Cooling water runs round the barrel of a furnace's fan motor. What is wanted is the outer wall of that water space.

- Two end flanges, 230 mm across, face each other with shoulders 188 mm apart. From each shoulder a spigot, 223.8 mm across and 5 mm long, points inward. The lower shoulder is the datum.
- Three guide rings between them, 223 mm across, make the water go round the barrel. Little may slip past their edges.
- Water enters through a socket 27 mm in outside diameter, 23 mm up, at 235° round the axis. It leaves through an equal socket, 163 mm up, at 180°.
- Pressure: 2 bar at most, without leaks.
- The outside stands in warm hall air, with traces of ammonia.
- Number: 40 a year, by a workshop that has no press tools.

A plain cylinder closes the water space, so this is a strip of 304 sheet, cut flat with its two holes, rolled, and welded along one seam. That needs no press tools, and stainless stands the running water.

The sleeve is 188 mm long, to fit between the shoulders, and 224 mm inside. Once the seam's root is ground flush inside, it slides over the spigots with 0.1 mm to spare each side, which holds it round and central for welding. A note in the program calls for that grinding, since a root that stood more than 0.2 mm proud would not pass the spigots. The guide rings come within 0.5 mm of it, so most of the water must take the long way round.

The wall is 3 mm, which brings the outside to 230 mm, level with the flanges, where the end welds run. At 2 bar the hoop stress is 0.2 × 112 / 3 = 7.5 MPa, so pressure does not govern.

The two holes are for the sockets, which are welded in. They are cut at 28 mm, 1 mm over the sockets, because rolling closes a round hole that is cut flat: one of 27 mm would shrink to 26.6 mm at the inner face, and the socket would not go in. At 28 mm, at least 0.25 mm is left all round for the weld to close. They lie 140 mm apart in height, so the water passes most of the barrel.

The part in CadQuery (millimetres):

```python
"""Motor sleeve."""

import cadquery as cq

G12 = dict(d=21.3, wall=2.6, thread=20.96, core=19, pitch=1.814, deep=13, reach=28, body=27, flats=24)  # ISO 7-1: taper R1/2 in Rp1/2 of EN 10241 fittings, sealed with PTFE paste; drawn at the gauge diameter
FLANGE_Z = 2305
LID_T = 25
DOME_H = 52
LID_Z = FLANGE_Z + LID_T
TOP_Z = LID_Z + DOME_H
STAND_H = 90
MOTOR_D = 230
MOTOR_H = 228
MOTOR_Z = TOP_Z + STAND_H
HOUSING_D = 170
SLEEVE_T = 3
SLEEVE_RISE = 20
MOTOR_PORTS = ((235, 2515), (180, 2655))  # water in, water out
PORT_HOLE_D = G12["body"] + 1  # cut round in the flat; rolling narrows it by 0.4 at the inner face


# Rolled and welded along one seam; its root is ground flush inside, to pass the flanges' spigots
result = (
    cq.Workplane("XY")
    .circle(MOTOR_D / 2)
    .circle(MOTOR_D / 2 - SLEEVE_T)
    .extrude(MOTOR_H - 2 * SLEEVE_RISE)
)

for angle, z in MOTOR_PORTS:
    port = (
        cq.Workplane("YZ", origin=(HOUSING_D / 2, 0, z - MOTOR_Z - SLEEVE_RISE))
        .circle(PORT_HOLE_D / 2)
        .extrude(MOTOR_D - HOUSING_D / 2)
        .rotate((0, 0, 0), (0, 0, 1), angle)
    )
    result = result.cut(port)
```
